Each of two sprung flaps under a pool cleaner swings on a pin that runs right across the body, through holes of 4.65 mm in side walls whose outer faces are 106 mm apart and in an ear just inside each wall. On the way it passes the flap's own 4.8 mm holes, close inside the walls, and a spring coil of 5.4 mm bore at the centre. It is pushed in from one side at the bench, must stay put under about 10 N on the flap, and must come out again with hand tools when a flap is worn; the place is always wet with chlorinated water, and the yearly need is 200,000.

The flap bears on the pin right beside the walls, so the load is shear: 5 N an end on 15.9 mm² is 0.3 MPa. Metal is not needed. Glass-filled polypropylene is stiff enough to be pushed through straight, cannot rust, and lets head, groove and point be moulded in one shot with the parting along the axis.

The shaft is 4.5 mm, which leaves 0.15 mm in the walls. A head of 6 mm, 1.4 mm thick, stops it at one side. At the other a groove of 3.2 mm diameter takes a standard retaining clip, which a screwdriver pushes off. The groove starts 0.2 mm beyond the wall, so the pin is never pinched. The tip is tapered over 1.3 mm to find the row of holes and the coil.

The model, in OpenSCAD:

```openscad
// Flap pin.

$fn = 96;

SLIP = 0.15;
SIDE_X = 53;
FLAP_PIN_D = 4.5;
CLIP = [3.2, 7, 0.6];  // groove, outside and thickness of a retaining clip to DIN 6799
CLIP_X = -SIDE_X - 0.2;

HEAD_R = 3;
HEAD_END = SIDE_X + 1.4;
HEAD_FILLET = 0.8;

r = FLAP_PIN_D / 2;
groove = CLIP[0] / 2;
far = CLIP_X - CLIP[2] - SLIP;
tip = CLIP_X - 2.6;

// Half section as [radius, position along the pin]
module pin_profile() {
    polygon(concat(
        [[0, tip], [r - 1.3, tip], [r, tip + 1.3], [r, far], [groove, far], [groove, CLIP_X], [r, CLIP_X],
         [r, SIDE_X], [HEAD_R, SIDE_X]],
        [for (i = [0 : 24])
            let (a = i * 90 / 24)
            [HEAD_R - HEAD_FILLET * (1 - cos(a)), HEAD_END - HEAD_FILLET * (1 - sin(a))]],
        [[0, HEAD_END]]
    ));
}

rotate([0, 90, 0])
    rotate_extrude()
        pin_profile();
```
